A powered glove opens a paralysed hand by lifting each digit toward an actuator on its back. Design the piece that goes round the thumb, and round the first bones of the middle and ring fingers.

- Fits digits up to 62 mm round, with room for swelling.
- Hangs from a woven tape 16 mm wide that runs along the digit's back.
- The actuator's foot is tacked through that tape 7 mm before and 7 mm behind the loop's centre, by 1.2 mm holes. These tacks must stay clear.
- Lifts with up to 8 N.
- No hard edge or seam on the palm side, where the digit touches what it holds.
- Three a set, 90,000 a year.

A strip of foam-backed stretch fabric, 2 mm thick, is soft all round and gives with a swollen finger. It is die cut as a plain rectangle, 70.5 x 10 mm, and only takes its shape when sewn.

Both ends turn inward by 6 mm under the tape and are sewn there. The seam is thus on the back of the digit, and the palm side is one smooth half round. The two ends leave a 5 mm gap under the tape's middle, so they never stack.

Inside, the loop is 21 mm wide and 19 mm deep. That makes 69 mm round, 7 mm more than the largest digit.

The width of 10 mm fits between the foot's tacks, with 1.4 mm to spare beside each hole. Over the 21 mm across the digit, 8 N then presses with about 0.04 N/mm².

The model, in build123d:

```python
"""Wide loop. For the thumb and the first bones of the middle and ring fingers.

The digit runs along Y, and its palm side faces -Z. The origin is at the end of one lap, on the tape's underside;
the loop's centre is at X = -2.5, Y = 0.
"""

import math
from collections import namedtuple
from build123d import *

MOTOR_D = 24.4
PUMP_FOAM = 3
PUMP_SLEEVE_L = 24
CELL_D = 18.6
CELL_FOAM = 1
CELL_SLEEVE_L = 54
SECTION_L = 21
SECTION_BEND = 22
SECTION_R = SECTION_L / math.radians(SECTION_BEND)
AXIS_H = 11.5  # chain above the cloth
SEAT_W = 7
CLOTH = 2  # foam rubber faced with stretch jersey
FINGER_W, ROOT_W, TAIL, TIP_L, LOOP_W = 25, 21, 24, 22, 10
LOOP_LAP = 6  # both ends of a loop turn in under the stay tape
LOOP_DEEP = {"Finger loop": 15, "Wide loop": 19}  # inside: 61 and 69 round
Fold = namedtuple("Fold", "start radius angle")  # start in the flat, radius of the middle layer, angle toward the inside
HAND = Pos(210.5, 136, 59.5) * Rot(0, 0, -61.5) * Rot(0, -15.5, 0) * Rot(-90, 0, 0)  # X to the fingers, Y to the little finger, Z out of the back
ACROSS = HAND * Rot(0, 0, -90)  # X to the thumb side, Y to the fingers
PANEL_FOLDS = [Fold(-48, 9, 50), Fold(23, 14, 20), Fold(50, 9, 50)]
PANEL_FLAT = [(-48, -17), (-40, -11), (-23, -8.5), (-1, -6), (2, 0), (23, 2), (28, 4), (34, 11), (50, 7), (58, 0), (58, -22), (50, -31),
              (28, -54), (23, -60), (10, -75), (-20, -75), (-30, -52), (-40, -43), (-48, -36)]
GUSSET_FOLDS = [Fold(4, 12, 70)]
GUSSET_FLAT = [(-11, -14, 3), (4, -19), (19, -25), (50, -17, 3), (42, 7, 3), (19, 13), (4, 17), (-11, 16, 3)]
BAND_R, BAND_TOP, BAND_SIDE, BAND_FLARE = 20, (-18, 9), 12, Fold(0, 14, -25)
HOOK_T = 1
STRAP_R, STRAP_FROM, STRAP_TO, STRAP_LAP, STRAP_W, STRAP_Y = 14.5, 35, -29, 6, 18, (-14, -28)
SENSOR_W = 15
SENSOR_STRAP = 1.5
MAGNET_L = 9
SENSOR_FOLD = Fold(26, 10, 40)


def outline(points, plane=Plane.XY):
    """A closed sketch through (x, y) or (x, y, corner radius)."""
    with BuildSketch(plane) as sketch:
        Polygon(*[p[:2] for p in points], align=None)
        for x, y, radius in (p for p in points if len(p) > 2):
            fillet(sketch.vertices().sort_by_distance((x, y, 0))[0], radius)
    return sketch.sketch


def bars(wide, long, plane, places=((0, 0),)):
    with BuildSketch(plane) as sketch:
        with Locations(*places):
            Rectangle(wide, long)
    return sketch.sketch


def spot(place, x=0, y=0, z=0):
    return (place * Pos(x, y, z)).position


def way(place, x=0, y=0, z=0):
    return (spot(place, x, y, z) - place.position).normalized()


def arc(radius, angle):
    """The move along an arc that starts along X and curls toward -Z."""
    return Pos(0, 0, -radius) * Rot(0, angle, 0) * Pos(0, 0, radius)


def fold_length(fold):
    return fold.radius * math.radians(abs(fold.angle))


def on_cloth(folds, s, thick=CLOTH):
    """Where the outer face of folded cloth lies at s in the flat. It lies level at s = 0."""
    def walk(to):
        place, done = Pos(min(folds[0].start, 0), 0, 0), min(folds[0].start, 0)
        for fold in folds:
            if to > fold.start:
                part = min(to - fold.start, fold_length(fold))
                place *= Pos(fold.start - done, 0, 0) * arc(math.copysign(fold.radius, fold.angle) + thick / 2, fold.angle * part / fold_length(fold))
                done = fold.start + part
        return place * Pos(to - done, 0, 0)
    return walk(0).inverse() * walk(s)


def width_at(flat, s):
    crossings = [a[1] + (b[1] - a[1]) * (s - a[0]) / (b[0] - a[0]) for a, b in zip(flat, flat[1:] + flat[:1])
                 if a[0] != b[0] and min(a[0], b[0]) - 1e-6 <= s <= max(a[0], b[0]) + 1e-6]
    return min(crossings), max(crossings)


def folded(flat, folds, thick=CLOTH):
    """A die-cut blank, laid over folds that run along Y. It is cut flat, and takes these folds when it is sewn"""
    blank = outline(flat)
    marks = [min(p[0] for p in flat), *(s for f in folds for s in (f.start, f.start + fold_length(f))), max(p[0] for p in flat)]
    with BuildPart() as cloth:
        for k, (a, b) in enumerate(zip(marks, marks[1:])):
            if k % 2:
                steps = 2 + int(abs(folds[k // 2].angle) / 10)
                stations = [a + (b - a) * i / steps for i in range(steps + 1)]
                loft([outline([(y0, 0), (y1, 0), (y1, -thick), (y0, -thick)], Plane(on_cloth(folds, s, thick) * Plane.YZ.location))
                      for s in stations for y0, y1 in [width_at(flat, s)]])
            elif b - a > 0.01:
                stretch = blank & bars(b - a, 1000, Plane.XY, [((a + b) / 2, 0)])
                extrude(on_cloth(folds, a, thick) * Pos(-a, 0, 0) * stretch, thick, dir=way(on_cloth(folds, a, thick), z=-1))
    return cloth.part


def section_fold(depth):
    """The fold under one bellows, of a layer whose middle lies so deep under the chain's axis."""
    return Fold(SEAT_W / 2, SECTION_R - depth, SECTION_BEND)


def back_pattern(start=0, start_w=FINGER_W, tip=False):
    """Blank and fold of the cloth under one bellows, from the middle of one seat to the middle of the next."""
    fold = section_fold(AXIS_H + CLOTH / 2)
    last = fold.start + fold_length(fold)
    end, corner = (last + SEAT_W / 2 + TIP_L, (FINGER_W / 2 - 0.1,)) if tip else (last + SEAT_W / 2, ())
    side = [(start, start_w / 2, *([4] if start else [])), *([(fold.start, start_w / 2), (last, FINGER_W / 2)] if start_w < FINGER_W else []),
            (end, FINGER_W / 2, *corner)]
    return [(x, -y, *r) for x, y, *r in side] + side[::-1], [fold]


def band_pattern():
    """Once round the wrist and over its own end, where hook and loop meet."""
    def corners(start, radius, side, bottom):
        quarter = radius * math.pi / 2
        return [start, start + quarter, start + quarter + side, start + 2 * quarter + side, start + 2 * quarter + side + bottom]
    under = corners(BAND_TOP[1], BAND_R, BAND_SIDE, BAND_TOP[1] - BAND_TOP[0])
    over = [-s for s in corners(-BAND_TOP[0], BAND_R, BAND_SIDE + CLOTH + HOOK_T, BAND_TOP[1] - BAND_TOP[0])]
    flare = over[4] - fold_length(BAND_FLARE)
    folds = [BAND_FLARE._replace(start=flare), *(Fold(s, BAND_R, 90) for s in (over[3], over[1], under[0], under[2]))]
    rows = [(flare - 7.5, -90, -68), (flare, -90, -66), (over[4], -89, -62), (over[3], -77, -46), (over[2], -69, -41), (over[1], -75, -40),
            (over[0], -114, -68),
            (under[0], -114, -69), (under[1], -96, -74), (under[2], -93, -72), (under[3], -89, -63), (under[4], -77, -51)]  # along, wrist edge, hand edge
    corner = lambda row: (7,) if row in (rows[0], rows[-1]) else ()
    return [(r[0], r[1], *corner(r)) for r in rows] + [(r[0], r[2], *corner(r)) for r in rows[::-1]], folds


STRAP = ACROSS * on_cloth(PANEL_FOLDS, STRAP_FROM) * Pos(0, 0, -CLOTH)


def strap_pattern():
    """From the web of the thumb slantwise across the palm to the edge of the hand."""
    inward = -STRAP_R - CLOTH / 2
    span = spot(ACROSS.inverse() * STRAP, z=inward) - Vector(STRAP_TO, 0, inward - CLOTH)
    sag = math.degrees(math.atan2(-span.Z, span.X))
    first = Fold(0, STRAP_R, 180 + sag - PANEL_FOLDS[1].angle)
    second = Fold(fold_length(first) + span.length, STRAP_R, 180 - sag)
    last = second.start + fold_length(second)
    rows = [(-STRAP_LAP, STRAP_Y[0]), (0, STRAP_Y[0]), (fold_length(first), STRAP_Y[0] - 6), (second.start, STRAP_Y[1]), (last + STRAP_LAP, STRAP_Y[1])]
    return [(s, y - STRAP_W / 2) for s, y in rows] + [(s, y + STRAP_W / 2) for s, y in rows[::-1]], [first, second]


def loop_pattern(deep):
    """A lap, a leg, the half round under the finger, a leg and a lap."""
    corner = Fold(LOOP_LAP, 1.5 * CLOTH, 90)
    leg = deep - FINGER_W / 2
    bottom = Fold(corner.start + fold_length(corner) + leg, (FINGER_W - CLOTH) / 2, 180)
    other = corner._replace(start=bottom.start + fold_length(bottom) + leg)
    end = other.start + fold_length(other) + LOOP_LAP
    return [(0, -LOOP_W / 2), (end, -LOOP_W / 2), (end, LOOP_W / 2), (0, LOOP_W / 2)], [corner, bottom, other]


def sensor_strap_pattern():
    end = SENSOR_FOLD.start + fold_length(SENSOR_FOLD) + MAGNET_L
    return [(0, -SENSOR_W / 2, 1), (end, -SENSOR_W / 2, 1), (end, SENSOR_W / 2, 1), (0, SENSOR_W / 2, 1)], [SENSOR_FOLD]


def sleeve_pattern(d, thick, long):
    fold = Fold(2, (d + thick) / 2, 330)
    end = fold.start + fold_length(fold)
    return [(0, -long / 2), (end, -long / 2), (end, long / 2), (0, long / 2)], [fold], thick


PATTERNS = {
    "knuckle_back": back_pattern(-TAIL, ROOT_W),
    "middle_back": back_pattern(),
    "tip_back": back_pattern(tip=True),
    "finger_loop": loop_pattern(LOOP_DEEP["Finger loop"]),
    "wide_loop": loop_pattern(LOOP_DEEP["Wide loop"]),
    "back_panel": (PANEL_FLAT, PANEL_FOLDS),
    "thumb_gusset": (GUSSET_FLAT, GUSSET_FOLDS),
    "wrist_band": band_pattern(),
    "palm_strap": strap_pattern(),
    "sensor_strap": (*sensor_strap_pattern(), SENSOR_STRAP),
    "pump_sleeve": sleeve_pattern(MOTOR_D, PUMP_FOAM, PUMP_SLEEVE_L),
    "cell_sleeve": sleeve_pattern(CELL_D, CELL_FOAM, CELL_SLEEVE_L),
}

result = folded(*PATTERNS["wide_loop"])
```
